- A robot's turret turns ±180° on a fixed base, with the cables passing up through the middle. This part keeps them out of the grease around them. 2,000 a year.
- Heights count from the underside of the base's ceiling, which is 30 mm thick and has a Ø90 bore. Four M6 threads on a Ø106 circle open downward round it. Flange sealant closes the joint between this face and the part.
- From there up, a hollow gear shaft with a Ø94 bore spins round the part.
- A 90 × 110 × 12 lip seal in the turret runs on it at 206 to 218 mm.
- The turret's hub ends at 235 mm.
- Two cable bundles, Ø20 and Ø30, pass through and twist with the turret.
- It goes in from below, with the turret already in place.
- No load beyond the seal's drag and the rubbing of the cables.

The seal wants Ø90 and the spinning shaft leaves Ø94, so above its flange the outside is Ø89.96, with 2 mm of air to the shaft. The same diameter centres the pipe in the ceiling.

Inside I take Ø78. That leaves a 6 mm wall and plenty of room for bundles of 20 and 30 mm to twist. Both ends of the bore have 2 mm chamfers, because the cables rub there.

The pipe enters from below, so its flange is at the bottom: Ø120 × 8 mm, with four 6.6 mm holes on the Ø106 circle. The top ends at 242 mm, 7 mm above the hub, so that the cables lean on a still edge and not on the turning one.

The outer edge of the top has to open the seal's lip, which faces down toward the grease, as the pipe comes up. A 90 mm seal wants a lead-in to about Ø85.5. A plain 1 mm chamfer would end at Ø88, 2.5 mm too wide, and the lip could catch on it and fold. So this edge is a taper 7 mm long down to Ø85, with its corners rounded to 5 mm below and 1 mm above. That leaves a 0.8 mm flat beside the chamfer of the bore.

Every surface is round, so it is turned from C45 hollow bar, which saves boring out a solid, then drilled in a jig and blackened. Turning leaves a fine spiral that can carry grease past the seal's lip, so before blackening the seal's track, from 200 to 224 mm, is plunge-ground to Ra 0.2 to 0.8 µm.

The part in CadQuery (millimetres):

```python
"""Cable pipe, upright along z; the underside of the base's ceiling is at z = 150."""

import cadquery as cq

SLIP = 0.04  # off a pilot or pin
CLEAR = {4: 4.5, 5: 5.5, 6: 6.6, 8: 9, 10: 11, 12: 13.5, 16: 17.5, 20: 22}

BASE_CEILING = 150
SEAL_LEAD = [((90 - SLIP) / 2, 385), (42.5, 392)]  # a slim taper instead of the top's outer chamfer, to open the seal's lip from below
PIPE = [
    (59, BASE_CEILING - 8),
    (60, BASE_CEILING - 7),
    (60, BASE_CEILING - 1),
    (59, BASE_CEILING),
    ((90 - SLIP) / 2, BASE_CEILING),
    *SEAL_LEAD,
    (41, 392),
    (39, 390),
    (39, BASE_CEILING - 6),
    (41, BASE_CEILING - 8),
]

piece = cq.Workplane("XZ").polyline(PIPE).close().revolve(360, (0, 0), (0, 1))
piece = piece.edges("%CIRCLE").filter(lambda e: abs(e.Center().z - 385) < 0.1).fillet(5)
piece = piece.faces(">Z").edges(cq.selectors.RadiusNthSelector(-1)).fillet(1)

PIPE_SCREWS = (
    cq.Workplane("XY", origin=(0, 0, BASE_CEILING - 8))
    .polarArray(106 / 2, 45, 360, 4)
    .circle(CLEAR[6] / 2)
    .extrude(8)
)

result = piece.cut(PIPE_SCREWS)
```
